Design the scrubbing element of a pool robot's brush. It slides onto an ABS tube of 70.0 mm outside diameter with four equally spaced splines, each 4 mm wide and 1.6 mm high. The splines reach their full height 15 mm from the tube's ends. Two elements sit end to end in the first 46 mm of tube, held between other pieces, and both must be the same part.

The brush axis runs 56.2 mm above the pool floor, under an arch of 61 mm radius. The robot stands on its tyres, so the element should wipe the floor without lifting it.

It turns at 108 rpm, and one brush half passes at most 1.6 N m, when it jams and its gearmotor stalls. Tiles, liner and painted concrete must not be scratched. Expect chlorine, salt and sun, and replacement by the owner. 80,000 pieces a year.

Wiping without scratching or lifting asks for a soft fin that only just reaches the floor. I use plasticised PVC, about 80 Shore A, injection moulded with the fins along the pull. Common plasticisers creep into the ABS tube and crack it, so the grade must have a polymeric plasticiser, which hardly migrates.

The tip radius is 56.5 mm at the fins' thick end, 0.3 mm more than the height of the axis. The draft brings it to 56.3 mm at the thin end, still 0.1 mm more. The 26 fins stand about 18 mm free of the hub and taper from 1.6 to 1.2 mm in thickness along their length, which is the mould's draft.

The hub is 23 mm long, half of the given room, with a 3.2 mm wall. Four keyways fit the splines with 0.1 mm of room and leave 1.5 mm of wall over them. At 1.6 N m the splines see 1.6 / 0.036 = 44 N in all. The first ring meets only 23 - 15 = 8 mm of them at full height. Even if it took the whole load, its keyways would bear 44 / (4 x 8 x 1.5) = 0.9 MPa, against a strength of about 10 MPa for this PVC.

The count of 26 is deliberate. Over four splines it gives 6.5 fins a quarter, so the same ring, turned on by one spline, sets its fins in the gaps of its neighbour.

The part in CadQuery (millimetres):

```python
"""Fin ring."""

import math
import cadquery as cq

FIN_R = 56.5
FINS = 26
RING_LENGTH = 23
SPLINES = 4
SPLINE = (4, 1.6)
TUBE_R = 35


def slope(height, angle):
    return abs(height) * math.tan(math.radians(angle))


def pads(count, x0, x1, half, length, draft):
    """Drafted blocks in a ring about z, of these sizes at their root."""
    return (
        cq.Workplane("XY")
        .polarArray((x0 + x1) / 2, 0, 360, count)
        .rect(x1 - x0, 2 * half)
        .extrude(length, taper=draft)
    )


def fin_hub(length):
    """The hub of a ring of fins, with keyways for the tube's splines. Turned on by one spline, its fins stand half a pitch on."""
    bore, (width, height), draft = TUBE_R + 0.05, SPLINE, slope(length, 0.55)
    hub = (
        cq.Workplane("XZ")
        .polyline([(bore + draft, 0), (bore + 3.2 + draft, 0), (bore + 3.2, length), (bore, length)])
        .close()
        .revolve(360, (0, 0), (0, 1))
    )
    return hub.cut(pads(SPLINES, TUBE_R - 2, bore + height + 0.1 + draft, width / 2 + 0.1 + draft, length, 0.55))


def fins(r, length, ring_length):
    half = 0.6 + slope(ring_length, 0.55)
    return pads(FINS, TUBE_R + 2.6, r, half, length, 0.55)


result = fin_hub(RING_LENGTH).union(fins(FIN_R, RING_LENGTH - 1.2, RING_LENGTH))
```
